Dusty air must not slip round the pleated filter in a robot vacuum's bin. The filter is a block with smooth sides, 69.8 × 93.1 mm and 8 mm high, with 1.5 mm corners. It sits centred in a bin that measures 75.35 × 98.65 mm inside at that height.

The gap all round needs a seal that stays on the filter when the owner lifts it out. Measured from the filter's underside, the bin's wall is unbroken up to 7.5 mm, where the air outlet begins. The fan pulls up to 3,000 Pa across the filter. Moulding scatter of a few tenths has to be taken up. Supply 100,000 a year for new robots.

The gap is 2.8 mm wide, and a seal that slides in by hand has to be soft. I use a closed frame of foam, cut flat in one stroke of a steel-rule die. A strip wrapped round the filter would leave a joint that leaks.

The frame's inside is 69.8 × 93.1 mm, the filter's own size, so it is bonded there without stretching. Its band is 4.0 mm wide, which makes the outside 77.8 × 101.1 mm. In the bin the band is squeezed to 2.8 mm, by 31 %. A few tenths of scatter therefore never open a gap.

At 4 mm thick the foam stands well within the 7.5 mm of unbroken wall, so it can sit 1 mm above the filter's underside and stay clear of the outlet. The outer corners are rounded to 2.6 mm, to follow the bin's corners without bunching.

The part in FreeCAD (millimetres):

```python
"""Filter gasket. z = 0 is its own underside, 1 mm above the filter's; x and y are measured from the robot's centre."""

import FreeCAD as App
import Part
from FreeCAD import Vector

BIN_X = (-98, 50)
BIN_Y = (41.7, 145)
BIN_WALL = 2.2
TANK_X = -30
GASKET = (-1.1, 2.9)
DUST = (TANK_X + BIN_WALL, BIN_X[1] - BIN_WALL, BIN_Y[0] + BIN_WALL, BIN_Y[1] - BIN_WALL)


def rect(x0, x1, y0, y1, r):
    corners = [
        (x1 - r, y1 - r, 0),
        (x0 + r, y1 - r, 90),
        (x0 + r, y0 + r, 180),
        (x1 - r, y0 + r, 270),
    ]
    arcs = [Part.makeCircle(r, Vector(x, y, 0), Vector(0, 0, 1), a, a + 90) for x, y, a in corners]
    edges = []
    for a, b in zip(arcs, arcs[1:] + arcs[:1]):
        edges += [a, Part.makeLine(a.Vertexes[-1].Point, b.Vertexes[0].Point)]
    return Part.Face(Part.Wire(edges))


def dust_plan(inset=0.0, r=1.5):
    return rect(DUST[0] + inset, DUST[1] - inset, DUST[2] + inset, DUST[3] - inset, r)


def gasket_plan():
    return dust_plan(GASKET[0], 2.6).cut(dust_plan(GASKET[1]))


sketch = gasket_plan()
thickness = 4

result = sketch.extrude(Vector(0, 0, thickness))
Part.show(result)
```
